Two joints of a robot arm are driven by a toothed belt, 9 mm wide with HTD teeth at 5 mm pitch, from a flanged 30-tooth motor pulley; the speed must drop by 1.6 before the reducer. The reducer's input ends in a 54 mm spigot (53.96 mm, for a slip fit) with six M4 threads on a 45 mm circle and a 36 mm bore, which must stay open for a cable tube. The spigot's end face stands 7 mm out from the reducer's housing, which is wider than the wheel. The belt's middle has to run level with the spigot's end face. The driven wheel turns at up to 3,750 rpm, passes 5.5 N m at peak and must run for years in a closed, dry housing; 400 are needed a year.

A ratio of 1.6 from 30 teeth gives 48, and at 5 mm pitch an outside diameter of 75.3 mm. Stock pulleys don't fit over this spigot, so it is turned from 6061-T6 and the grooves are milled. The closed, dry housing spares the soft teeth; their wear is to be tested.

The rim is 11 mm wide for a 9 mm belt. It has no flanges: those on the motor pulley already guide the belt, and without them the cutter passes straight through.

To bring the belt level with the spigot's end, half the width is recessed to 54 mm and slips over the spigot, which centres it. The other 5.5 mm is a web with six 4.5 mm holes and the 36 mm bore. Between recess and groove bottom 8.5 mm of metal remains. The peak belt pull is only 5.5 / 0.038 = 145 N.

The part in FreeCAD (millimetres):

```python
"""Reducer pulley 32."""

import math
import FreeCAD as App
import Part
from FreeCAD import Vector

LEAD_IN = 0.5
CLEAR = 4.5  # M4
PITCH, LAND, GROOVE, DEPTH, TIP, FACE = 5, 0.57, 3.12, 2.16, 0.48, 11  # HTD 5M
GROOVE_FLANK = 7  # HTD 5M pulley grooves: a round bottom, flanks at this angle, and a radius at each tip
TEETH = 48
BORE, IND, IPCD = 36, 54, 45  # input end of the reducer


def polar(r, degrees):
    return Vector(r * math.cos(math.radians(degrees)), r * math.sin(math.radians(degrees)), 0)


def ring(pcd, count, start=0):
    return [polar(pcd / 2, start + 360 * k / count) for k in range(count)]


def line(a, b):
    return Part.LineSegment(a, b).toShape()


def arc(a, b, c):
    return Part.Arc(a, b, c).toShape()


def grooves(rim, half):
    """The tooth gaps of a pulley; the first lies along x."""
    r = GROOVE / 2
    bottom, along, across = Vector(rim - DEPTH, 0, 0), polar(1, GROOVE_FLANK), polar(1, 90 + GROOVE_FLANK)
    low = bottom + Vector(r, 0, 0) + across * r  # where the flank leaves the bottom
    beside = low + across * TIP
    centre = beside + along * (math.sqrt((rim - TIP + 0.01) ** 2 - beside.dot(across) ** 2) - beside.dot(along))  # of the tip's radius
    out = Vector(centre).normalize()
    points = [low, centre - across * TIP, centre + (out - across).normalize() * TIP, centre + out * TIP, centre + out * PITCH]
    edges = [arc(low, bottom, Vector(low.x, -low.y, 0))]
    for s in (-1, 1):
        start, high, tip, top, clear = [Vector(p.x, s * p.y, 0) for p in points]
        edges += [line(start, high), arc(high, tip, top), line(top, clear), line(clear, Vector(clear.x, 0, 0))]
    gap = Part.Face(Part.Wire(Part.sortEdges(edges)[0]))
    gap.translate(Vector(0, 0, -2 * half))
    tooth = gap.extrude(Vector(0, 0, 4 * half))
    return [tooth.rotated(Vector(0, 0, 0), Vector(0, 0, 1), 360 * k / TEETH) for k in range(TEETH)]


# z = 0 lies on the reducer's input end, in the middle of the belt.
half = FACE / 2
rim = TEETH * PITCH / (2 * math.pi) - LAND

# Half the section, up the outside and down the inside, with a lead-in chamfer on every outer corner.
profile = [
    (rim - LEAD_IN, -half),
    (rim, -half + LEAD_IN),
    (rim, half - LEAD_IN),
    (rim - LEAD_IN, half),
    (BORE / 2 + LEAD_IN, half),
    (BORE / 2, half - LEAD_IN),
    (BORE / 2, LEAD_IN),
    (BORE / 2 + LEAD_IN, 0),
    (IND / 2, 0),
    (IND / 2, -half + LEAD_IN),
    (IND / 2 + LEAD_IN, -half),
]
section = Part.Face(Part.makePolygon([Vector(x, 0, z) for x, z in profile + profile[:1]]))
body = section.revolve(Vector(0, 0, 0), Vector(0, 0, 1), 360)

drills = [Part.makeCylinder(CLEAR / 2, half + 2, p - Vector(0, 0, 1)) for p in ring(IPCD, 6)]

result = body.cut(grooves(rim, half)).cut(drills)
Part.show(result)
```
